The last gear of an antenna gimbal's drive has 72 teeth of module 0.5 and meshes with a hardened 18-tooth pinion 22.5 mm away. Its front face seats on a shaft flange with four M2 threads, at 0°, 90°, 180° and 270°, and a 2 mm pin hole, at 45°, all at 9.5 mm radius; the shaft behind is 13.99 mm across. A loose twin gear runs against that front face. Two springs, 2.5 mm across and 5.5 mm long when fitted, lie half in each gear at 14.3 mm radius, at 20° and 200°, and the twin is wound on by one tooth to load them. A 1.5 mm rigging pin passes both at 15 mm radius, 110°. A 2 × 3 mm magnet must stand 0.5 mm proud of the back at 15.2 mm radius, 240°. The gear holds up to 3 N·m in vacuum at −70 °C, its teeth coated with PFPE vacuum grease with MoS2. Forty are needed yearly.

At 3 N·m the teeth carry 3 / 0.018 = 167 N. Over a 5 mm face that bends them to about 160 MPa, well within hardened stainless 420. I keep this gear at about 44 HRC, softer than its pinion; that and the grease keep the two from galling, and they must not run dry.

The blank is turned and milled, then hobbed and hardened, and the 14 mm bore is ground for a true seat. A 26.5 mm recess, 2.5 mm deep, sinks the screw heads below the back face and leaves a 2.5 mm web. Its corner has a 0.5 mm radius against quench cracks.

The spring pockets are 1.35 mm deep, just over half a spring. Each is one tooth (1.25 mm) longer than the fitted spring, on one side only, so the twin can be wound on. The magnet hole is 2.5 mm deep, which leaves the 3 mm magnet 0.5 mm proud. A chamfer at the front of the bore clears the flange's corner.

CAD program (build123d, mm):

```python
"""Output gear. Its front face is at Z = -1 and faces +Z; angles run anticlockwise from +X, seen from the front."""

import math
from build123d import *

def polar(r, angle, centre=(0, 0)):
    return (centre[0] + r * math.cos(math.radians(angle)), centre[1] + r * math.sin(math.radians(angle)))


def bearing_to(a, b):
    return math.degrees(math.atan2(b[1] - a[1], b[0] - a[0]))


CLEAR = {1.6: 1.8, 2: 2.2, 3: 3.4}
FINE = 0.4
COARSE = 0.5
OUTPUT_TEETH = 72
THINNING, QUENCH_R = {FINE: 0.02, COARSE: 0.03}, 0.5  # off each tooth, by module
OUTPUT_FACE = (-6, -1)
GEAR_SCREWS, GEAR_PIN, GEAR_WEB, GEAR_RECESS_D = [polar(9.5, 90 * k) for k in range(4)], polar(9.5, 45), 2.5, 26.5
HOME_R = 15.2
HOME_ANGLE = 240
MAGNET_D = 2
MAGNET_DEPTH = 2.5
COIL_SPRING_FITTED = 5.5
SPRING_R, SPRING_ANGLES, SPRING_POCKET_W, SPRING_POCKET_H, SPRING_POCKET_R = 14.3, (20, 200), 3.2, 1.35, 0.65
RIG_HOLE, RIG_D = polar(15, 110), 1.5  # a pin through both halves keeps them wound until they are in mesh
SHOULDER_D = 14
LOW = (Align.CENTER, Align.CENTER, Align.MIN)
CUT = Mode.SUBTRACT


def outline(rounds):
    """The face inside a band laid anticlockwise round (x, y, radius)."""
    normals = [bearing_to(a, b) - math.degrees(math.acos(round((a[2] - b[2]) / math.dist(a[:2], b[:2]), 10)))
               for a, b in zip(rounds, rounds[1:] + rounds[:1])]
    with BuildSketch() as sketch:
        with BuildLine():
            for k, (x, y, r) in enumerate(rounds):
                come, go, after = normals[k - 1], normals[k], rounds[(k + 1) % len(rounds)]
                sweep = (go - come) % 360 if r > 0 else -((come - go) % 360)
                if r:
                    ThreePointArc(*[polar(r, come + sweep * f, (x, y)) for f in (0, 0.5, 1)])
                start, end = polar(r, go, (x, y)), polar(after[2], go, after)
                if math.dist(start, end) > 1e-5:
                    Line(start, end)
        make_face()
    return sketch.sketch.face()


def slab(rounds, z0, z1, mode=Mode.ADD, plane=Plane.XY):
    extrude(plane.offset(z0) * outline(rounds), amount=z1 - z0, dir=plane.z_dir, mode=mode)


def half_section(points):
    with BuildSketch(Plane.XZ) as sketch:
        with BuildLine():
            Polyline(*[(d / 2, z) for d, z in points], close=True)
        make_face()
    return sketch.sketch


def turned(points, at=(0, 0), mode=Mode.ADD):
    """Revolves a half section of (diameter, z) about an upright through at."""
    revolve(Pos(*at) * half_section(points), Axis((*at, 0), (0, 0, 1)), mode=mode)


def rod(d, z0, z1, at=((0, 0),), mode=Mode.ADD, plane=Plane.XY):
    with Locations(*[plane.location * Pos(*p, min(z0, z1)) for p in at]):
        Cylinder(d / 2, abs(z1 - z0), align=LOW, mode=mode)


def holes(d, z0, z1, at=((0, 0),), plane=Plane.XY):
    rod(d, z0, z1, at, CUT, plane)


def oblong(width, height, r, centre=(0, 0)):
    return [(centre[0] + i * (width / 2 - r), centre[1] + j * (height / 2 - r), r) for i, j in ((1, 1), (-1, 1), (-1, -1), (1, -1))]


def involute_gear(module, teeth):
    """20 degree involute teeth, the first on +X."""
    pitch = module * teeth / 2
    base, root, tip = pitch * math.cos(math.radians(20)), pitch - 1.25 * module, pitch + module
    roll = lambda r: math.degrees(math.tan(a := math.acos(base / r)) - a)
    half = lambda r: 90 / teeth - math.degrees(THINNING[module] / 2 / pitch) + roll(pitch) - roll(max(r, base))
    low = max(base, root)
    flank = (low, (low + tip) / 2, tip)
    sides = [[polar(r, side * half(r)) for r in flank] for side in (-1, 1)]
    with BuildSketch() as tooth:
        with BuildLine():
            for points in sides:
                ThreePointArc(*points)
            ThreePointArc(sides[0][-1], (tip, 0), sides[1][-1])
            Polyline(sides[0][0], *[polar(root - module, side * half(low)) for side in (-1, 1)], sides[1][0])
        make_face()
    with BuildSketch() as sketch:
        Circle(root)
        with PolarLocations(0, teeth):
            add(tooth.sketch)
    return sketch.sketch


def teeth(module, count, face):
    extrude(Pos(0, 0, face[0]) * involute_gear(module, count), amount=face[1] - face[0], dir=(0, 0, 1))


GEAR_SEAT = OUTPUT_FACE[1]


def spring_pockets(side):
    """Each is one tooth longer than its spring, on that side: anticlockwise (1) in the output gear, clockwise (-1) in the scissor gear."""
    tooth = 2 * math.pi * SPRING_R / OUTPUT_TEETH
    rounds = oblong(SPRING_POCKET_W, COIL_SPRING_FITTED + tooth, SPRING_POCKET_R, (SPRING_R, side * tooth / 2))
    return [[(*polar(y, angle + 90, polar(x, angle)), r) for x, y, r in rounds] for angle in SPRING_ANGLES]


with BuildPart() as part:
    teeth(COARSE, OUTPUT_TEETH, OUTPUT_FACE)
    holes(GEAR_RECESS_D, OUTPUT_FACE[0], GEAR_SEAT - GEAR_WEB)
    fillet(part.faces().filter_by(Plane.XY).sort_by(Axis.Z)[1].edges(), QUENCH_R)
    turned([(0, OUTPUT_FACE[0]), (SHOULDER_D, OUTPUT_FACE[0]), (SHOULDER_D, GEAR_SEAT - 0.5), (SHOULDER_D + 1, GEAR_SEAT), (0, GEAR_SEAT)], mode=CUT)
    holes(CLEAR[2], *OUTPUT_FACE, GEAR_SCREWS)
    holes(2, *OUTPUT_FACE, [GEAR_PIN])
    holes(RIG_D, *OUTPUT_FACE, [RIG_HOLE])
    holes(MAGNET_D + 0.1, OUTPUT_FACE[0], OUTPUT_FACE[0] + MAGNET_DEPTH, [polar(HOME_R, HOME_ANGLE)])
    for pocket in spring_pockets(1):
        slab(pocket, GEAR_SEAT - SPRING_POCKET_H, GEAR_SEAT, CUT)

result = part.part
```
